The inlet stage of a vane vacuum pump needs a housing that sweeps at least 1.8 L/s at 1,400 rpm. 3,000 a year.

Datum: rotor axis, front cover's face; x across, y up, z rearward, mm.
- Rotor 64, room 50 long; two opposite vanes, 6 thick, come out 10 and travel from −x under the axis to +x. Top gap 0.03, set by a fitter.
- Inlet pipe: M22 x 1.5, 9 deep, O-ring 21 x 2.5, on the flat top (y 41) at x −16, z 20.5.
- Centre plate: delivery hole 10 at (17, 29); M4 screws at (−35, 34), (25, −42); oil gutter 6 x 3 at x 9.
- Relief reed, 11 x 28, on M4; always under oil.
- Baffle: M4 on top, x −27, z 43.
- M6 ties: (±37, 20), (±36, −41). Front dowels, 6: (±37, −30). Oil gallery, 4.5: (0, −48).

A 64 mm rotor whose vanes come out 10 mm needs a 74 mm bore, centred 5 mm below the axis. Each trapped room is then 883 mm², so the stage sweeps 2 x 883 mm² x 50 mm x 23.3/s = 2.06 L/s.

No machined position has to give the 0.03 mm gap. The M4 screws have 4.5 mm holes, so the fitter can shift the housing on a feeler before tightening. The front cover, which carries the rotor's front bearing, is then centred on the journal and clamped, and only now are cover and housing reamed together for the dowels. Dowel holes finished earlier would push that bearing off the axis and spoil the gap. The housing is sand cast iron, ground on both ends and honed in the bore, because vanes rub there under oil.

The inlet alone would close too early. A groove 8 mm wide and up to 2.1 mm deep carries it round the bore until the vane is nearly level, when the room below is largest.

On the other side a pocket 8 mm deep leads to the delivery hole. Surplus gas leaves through an 8 mm port under the reed. The reed lies in a well 5 mm deep that holds oil, and 11.4 mm wide, which keeps it from turning.

The part in CadQuery (millimetres):

```python
"""First stator."""

import math

import cadquery as cq

PITCH = {3: 0.5, 4: 0.7, 5: 0.8, 6: 1, 10: 1, 12: 1.5, 16: 1.5, 22: 1.5}
VALVE_TAP = (9.5, 12)
REED_TAP = (8, 10)
INLET_TAP = 11.5
CLEAR = {3: 3.4, 4: 4.5, 5: 5.5, 6: 6.6}
INLET = (36.5, -16)
BORE_D = 74
ROTOR_D = 64
OFFSET = (BORE_D - ROTOR_D) / 2
FRONT_T = 16
FIRST_L = 50
CORE_HALF, CORE_TOP, CORE_BOTTOM, IRON_STOCK = 44, 41, -49, 2
TIES = [(-37, 20), (37, 20), (36, -41), (-36, -41)]
DOWELS = [(-37, -30), (37, -30)]
DOWEL_D = 6
STATOR_SCREWS, STATOR_SINK = [(-35, 34), (25, -42)], (8, 7)
PIN_GRIP = 0.01
KEEL_W = 14
KEEL_Y = -59
GALLERY = (0, -48)
GALLERY_D = 4.5
RING_DEEP = 1.9
INLET_SEAT = 27
DELIVERY = 1
PORT_X = 17
PORT_Y = 27
PORT_D = 12
PORT_DEEP = 8
VALVE_X = 15
VALVE_D = 8
PORT_TAIL = (21.5, 22)  # the ports run out where the crescent is 2 wide
INLET_Z, SCOOP, SCOOP_D, SCOOP_W = INLET[0] - FRONT_T, (-16, 5.5), 40, 8  # keeps the inlet open until the room is largest
VALVE_Z, BAFFLE_Z, REED_SCREW, BAFFLE_SCREW = 9, 7, 32, -27  # z from the centre plate
WELL_Y, WELL_W, WELL_X, GUTTER_W, GUTTER_DEEP = 36, 11.4, 9, 6, 3
REAMED = 9


def over(y, *places):
    """Places (x, z) on a face that looks up from the shaft."""
    return cq.Workplane("XZ", origin=(0, y, 0)).pushPoints(places)


def under(*places):
    return cq.Workplane("XY").pushPoints(places)


def tapped(y, place, d, depth, drilled):
    thread = over(y, place).circle(d / 2).extrude(depth)
    return thread.union(over(y, place).circle((d - PITCH[d]) / 2).extrude(drilled))


def iron_block(thickness):
    """A plate of the core as cast, parted in the middle, with stock on both faces and on top."""
    top = CORE_TOP + IRON_STOCK
    keel = cq.selectors.BoxSelector((-KEEL_W, KEEL_Y - 1, -1), (KEEL_W, CORE_BOTTOM + 1, 1))
    outline = (
        cq.Sketch()
        .polygon([
            (-CORE_HALF, CORE_BOTTOM),
            (-KEEL_W / 2, CORE_BOTTOM),
            (-KEEL_W / 2, KEEL_Y),
            (KEEL_W / 2, KEEL_Y),
            (KEEL_W / 2, CORE_BOTTOM),
            (CORE_HALF, CORE_BOTTOM),
            (CORE_HALF, top),
            (-CORE_HALF, top),
            (-CORE_HALF, CORE_BOTTOM),
        ])
        .vertices("(<X or >X) and (not >Y)").fillet(8).reset()
        .vertices(">Y").fillet(3).reset()
        .vertices(keel).fillet(3).reset()
    )
    return (
        cq.Workplane("XY", origin=(0, 0, thickness / 2))
        .placeSketch(outline)
        .extrude(thickness / 2 + IRON_STOCK, both=True, taper=1)
    )


def core_plate(thickness):
    finished = (
        cq.Workplane("XY", origin=(0, CORE_TOP - 4 * CORE_HALF, 0))
        .box(4 * CORE_HALF, 4 * CORE_HALF, thickness, centered=(True, False, False))
    )
    return iron_block(thickness).intersect(finished)


valve_z = FIRST_L - VALVE_Z

ring = core_plate(FIRST_L).cut(under((0, -OFFSET)).circle(BORE_D / 2).extrude(FIRST_L))

# delivery port
run_x, run_y = PORT_X - PORT_TAIL[0], PORT_Y - PORT_TAIL[1]
port = (
    cq.Workplane("XY", origin=(DELIVERY * (PORT_X + PORT_TAIL[0]) / 2, (PORT_Y + PORT_TAIL[1]) / 2, FIRST_L))
    .slot2D(math.hypot(run_x, run_y) + PORT_D, PORT_D, math.degrees(math.atan2(run_y, DELIVERY * run_x)))
    .extrude(PORT_DEEP, both=True)
)
ring = ring.cut(port)

# ties, gallery, screws and dowels
ring = (
    ring
    .cut(under(*TIES).circle(CLEAR[6] / 2).extrude(FIRST_L))
    .cut(under(GALLERY).circle(GALLERY_D / 2).extrude(FIRST_L))
    .cut(under(*STATOR_SCREWS).circle(CLEAR[4] / 2).extrude(FIRST_L))
    .cut(under(*STATOR_SCREWS).circle(STATOR_SINK[0] / 2).extrude(STATOR_SINK[1]))
    .cut(under(*DOWELS).circle((DOWEL_D - PIN_GRIP) / 2).extrude(REAMED))
    .cut(under(*DOWELS).circle((DOWEL_D - 0.2) / 2).extrude(REAMED + 1))
)

# valve well and gutter
ring = (
    ring
    .cut(
        over(CORE_TOP, ((WELL_X + REED_SCREW) / 2, valve_z))
        .slot2D(REED_SCREW - WELL_X + WELL_W, WELL_W)
        .extrude(CORE_TOP - WELL_Y)
    )
    .cut(over(CORE_TOP, (WELL_X, FIRST_L)).rect(GUTTER_W, 2 * VALVE_Z).extrude(GUTTER_DEEP))
    .cut(over(WELL_Y, (VALVE_X, valve_z)).circle(VALVE_D / 2).extrude(WELL_Y))
    .cut(tapped(WELL_Y, (REED_SCREW, valve_z), 4, *REED_TAP))
    .cut(tapped(CORE_TOP, (BAFFLE_SCREW, FIRST_L - BAFFLE_Z), 4, *VALVE_TAP))
)

# inlet
ring = (
    ring
    .cut(
        cq.Workplane("XY", origin=(0, 0, INLET_Z))
        .center(*SCOOP)
        .circle(SCOOP_D / 2)
        .extrude(SCOOP_W / 2, both=True)
    )
    .cut(tapped(CORE_TOP, (INLET[1], INLET_Z), 22, INLET_TAP, CORE_TOP))
    .cut(over(CORE_TOP, (INLET[1], INLET_Z)).circle(INLET_SEAT / 2).extrude(RING_DEEP))
)

result = ring
```
